First gear of a servo's train, fixed on the motor's shaft. Heights are from the motor's front face, on its axis.

The shaft is 1.2 mm, knurled, and ends at 3.7 mm. The motor's boss stands 1.2 mm high round it. A roof lies at 4.0 mm and a bore of 4.5 mm surrounds the pinion, open on one side toward the wheel. That wheel has 48 teeth of module 0.3, pressure angle 20°, profile shift −0.35, 8.55 mm away. It covers 2.2 to 3.2 mm and can rise by 0.25 mm.

The motor gives 3.3 mN m stalled and runs at up to 18,000 rpm, reversing constantly. The pinion must never slip on the shaft. It runs greased, at up to 40 °C outside the servo. 100,000 are needed each year.

Centres of 8.55 mm at module 0.3 make 57 teeth in all, so the pinion has 9. So few teeth would be deeply undercut. A profile shift of +0.35 thickens their roots and matches the wheel's −0.35.

It is brass C360: the blank is turned and drilled from bar, then hobbed. The ring between bore and tooth root is only 0.5 mm thick and must hold a press fit for life, where a plastic ring would creep and slip. The bore is 1.15 mm, 0.05 mm under the shaft, with a small lead-in.

The pinion is 2.2 mm long, from 1.5 to 3.7 mm above the motor. That clears the boss by 0.3 mm and covers the wheel's face through its whole float. The teeth run straight through from end to end, as the hob needs. Tooth force is only 3.3 / 1.35 = 2.4 N.

The model, in CadQuery:

```python
"""Motor pinion. Its lower end lies at z = 0, which is 1.5 mm above the motor's front face."""

from math import acos, cos, pi, radians, sin, tan
import cadquery as cq

LEAD_IN = 0.3
MESH_1 = dict(
    module=0.3,
    pressure_angle=20,
    teeth=(9, 48),
    shift=(0.35, -0.35),
    addendum=(1.0, 0.9),
    clearance=(0.35, 0.4),
    backlash=0.04,  # more backlash, for the play of the motor's pilot
    wheel_thinning=0.04,
)
ROOT_ROUND = 0.4  # in modules
PINION_L = 2.2
PINION_BORE = 1.15


def socket(d, mouth, floor, lead=LEAD_IN):
    """A blind hole with a lead-in at its mouth."""
    way = 1 if floor > mouth else -1
    return (
        cq.Workplane("XZ")
        .polyline([(0, mouth), (d / 2 + lead, mouth), (d / 2, mouth + way * lead), (d / 2, floor), (0, floor)])
        .close()
        .revolve(360, (0, 0, 0), (0, 1, 0))
    )


def polar(r, angle):
    return r * cos(angle), r * sin(angle)


def teeth(z, mesh, member):
    """The pinion (member 0) or wheel (1) of a mesh: involute, with round roots. On +x the pinion has a tooth, the wheel a gap."""
    module, count, shift = mesh["module"], mesh["teeth"][member], mesh["shift"][member]
    alpha, pitch_r = radians(mesh["pressure_angle"]), module * count / 2
    base_r, tip_r = pitch_r * cos(alpha), pitch_r + module * (mesh["addendum"][member] + shift)
    root_r = pitch_r - module * (mesh["addendum"][1 - member] + mesh["clearance"][member] - shift)
    foot_r, step = root_r + module * ROOT_ROUND, 2 * pi / count
    thinning = mesh["backlash"] / 2 + member * mesh["wheel_thinning"]

    def half_angle(r):
        roll = acos(base_r / max(r, base_r))
        return (pi / 2 + 2 * shift * tan(alpha) - thinning / module) / count + tan(alpha) - alpha - tan(roll) + roll

    radii = [foot_r + (tip_r - foot_r) * k / 7 for k in range(8)]
    gear = cq.Workplane("XY", origin=(0, 0, z)).moveTo(*polar(foot_r, member / 2 * step - half_angle(foot_r)))
    for k in range(count):
        at = (k + member / 2) * step
        rising = [polar(r, at - half_angle(r)) for r in radii]
        falling = [polar(r, at + half_angle(r)) for r in radii]
        gear = (
            gear.spline(rising[1:], includeCurrent=True)
            .threePointArc(polar(tip_r, at), falling[-1])
            .spline(falling[-2::-1], includeCurrent=True)
            .threePointArc(polar(root_r, at + step / 2), polar(foot_r, at + step - half_angle(foot_r)))
        )
    return gear.close()


def pinion(z, mesh):
    return teeth(z, mesh, 0)


gear = pinion(0, MESH_1).extrude(PINION_L)
gear = gear.cut(socket(PINION_BORE, 0, PINION_L, lead=LEAD_IN / 2))

result = gear
```
